A walking toy stands on one foot at a time. This flat piece joins the leg to two bars, at toe and heel, that reach under the body to the floor.

- Datum: centre of the leg's tab. The tab is 10 long fore and aft, 3 thick and 3 high.
- Bars: 3 thick, on edge, 43 ahead and behind. Each bar's outer end is 7 inward of the datum and has a notch 4 deep that straddles this piece. The bars must not twist sideways.
- A key outside the leg hooks round this piece's outer edge, which must lie 5 outward of the datum.
- At this piece's level, the other foot's bars sweep the space more than 10 inward, within 35 fore and aft.
- Length: 110 at most.
- Load: up to 0.9 N upward at a bar's tip, 47 inward.
- 40,000 a year, used indoors.

The swept space in the middle makes this a C: a rail 10 wide and 96 long, with a prong at each end that reaches 15 inward. The rail's inner edge, 5 from the datum, stays clear of the other foot's bars.

Each prong has a slot 4 deep in its tip. With the bar's own 4 mm notch it makes a cross lap, so each piece holds the other upright. The slot is 3.2 wide for a 3 mm bar, with a flared mouth and room for glue.

The bars' slots and the leg's slot each leave 6.8 x 3 mm of wood. The section at the leg is loaded most: 0.9 x 38 = 34 N mm gives 3.4 MPa in bending, plus some twist, which plywood bears.

The foot is laser-cut from 3 mm plywood. The leg's slot is 9.9 x 3.2, so the 10 mm tab presses in. The outer corners have a radius of 3.

The part in OpenSCAD (millimetres):

```openscad
// Foot. Origin in the leg's slot, the prongs toward -x.

$fn = 96;
eps = 0.01;

PLY = 3;  // sanded sheet, within 0.15
PLY_PLAY = 0.2;  // a slot is this much wider than the sheet, whose thickness scatters
GRIP = 0.1;  // a slot is this much shorter than its tab
EDGE_R = 3;  // the foot's outer corners
LEAD_IN = 0.3;
WIDE_TAB = 10;
FOOT_L = 96;
FOOT_RAIL = 10;
PRONG_L = 20;
LAP = 4;
BAR_Y = (FOOT_L - FOOT_RAIL) / 2;

outside = FOOT_RAIL / 2;
tip = outside - PRONG_L;

// The slot for a tab of that length, along x unless turned.
module tab_slot(length, rotation = 0) {
    rotate(rotation)
        square([length - GRIP, PLY + PLY_PLAY], center = true);
}

// The foot's half of a cross lap, with room for glue. Its flared mouth is at the origin; it runs toward +x.
module lap_slot() {
    half = (PLY + PLY_PLAY) / 2;
    polygon([
        [-eps, -half - LEAD_IN], [0, -half - LEAD_IN], [LEAD_IN, -half], [LAP, -half],
        [LAP, half], [LEAD_IN, half], [0, half + LEAD_IN], [-eps, half + LEAD_IN]
    ]);
}

module outline() {
    difference() {
        hull() {
            translate([tip, -FOOT_L / 2])
                square([PRONG_L - EDGE_R, FOOT_L]);
            for (side = [-1, 1])
                translate([outside - EDGE_R, side * (FOOT_L / 2 - EDGE_R)])
                    circle(EDGE_R);
        }
        // between the prongs
        translate([tip - eps, -FOOT_L / 2 + FOOT_RAIL])
            square([PRONG_L - FOOT_RAIL + eps, FOOT_L - 2 * FOOT_RAIL]);
        for (y = [-BAR_Y, BAR_Y])
            translate([tip, y])
                lap_slot();
        tab_slot(WIDE_TAB, 90);
    }
}

linear_extrude(PLY)
    outline();
```
